The servo that tilts a mine robot's head sits where rock can hit it from the front. Shield its lower part while the mast is folded. Positions are to the right of the mast's middle and up from the tilt axis, in mm.

- The servo spans 45 to 77 across and −50 to +20 in height. Its front is 20 ahead of the axis.
- Mount on the front face of a plate, 21.2 ahead of the axis, with M4 threads at (53, −44.5) and (68, −51.5). The plate reaches 76 to the right there.
- A camera box on the same face ends at 44.
- The head's yoke stands at 80 to 83 across and stays level while the mast is folded. Its round end has a radius of 22 about the axis, so it reaches past the plate's face.
- Load: a 100 N push from the front on the outer tip.
- 12 a year, in wet rock dust.

A flat fin is enough, because the mounting plate already stands in front of the servo. I laser-cut it from 3 mm 5052 sheet. It is tumbled, since bare hands will meet its edges, and powder coated against wet dust.

It starts 46 mm from the middle, 2 mm clear of the camera box. From there its top edge climbs in front of the servo, from 33 mm below the tilt axis to about 6 mm below it at 72 mm.

Its upper right edge is hollow. Where the yoke stands, the fin ends about 19 mm below the axis, while the yoke comes forward to the fin's plane only from about 6 mm below the axis upward. The tip runs out to about 128 mm and fends off rock beside the servo.

The push on the tip bends the fin at the plate's edge, 52 mm away: 5.2 N m on a section 72 × 3 mm, or 48 MPa.

The model, in build123d:

```python
"""Servo guard, seen from the front. Heights run along y from the ground, 484.5 below the tilt axis; z = 0 lies on the mounting plate."""

from build123d import *

CLEAR = {3: 3.4, 4: 4.5, 5: 5.5, 6: 6.6, 8: 9, 12: 13.5}  # clearance holes
SHEET = 3
FIN_OUTLINE = [(46, 400), (104, 400), (130, 436), (94, 450), (73, 480), (46, 452)]  # across, up; the hollow edge runs through the fourth point
FIN_SCREWS = [(53, 440), (68, 433)]

a, b, c, d, e, f = FIN_OUTLINE
with BuildPart() as fin:
    with BuildSketch() as outline:
        with BuildLine():
            Polyline(e, f, a, b, c)
            ThreePointArc(c, d, e)
        make_face()
        fillet(outline.vertices(), 2)
    extrude(amount=SHEET)
    with Locations(*FIN_SCREWS):
        Hole(CLEAR[4] / 2)

result = fin.part
```
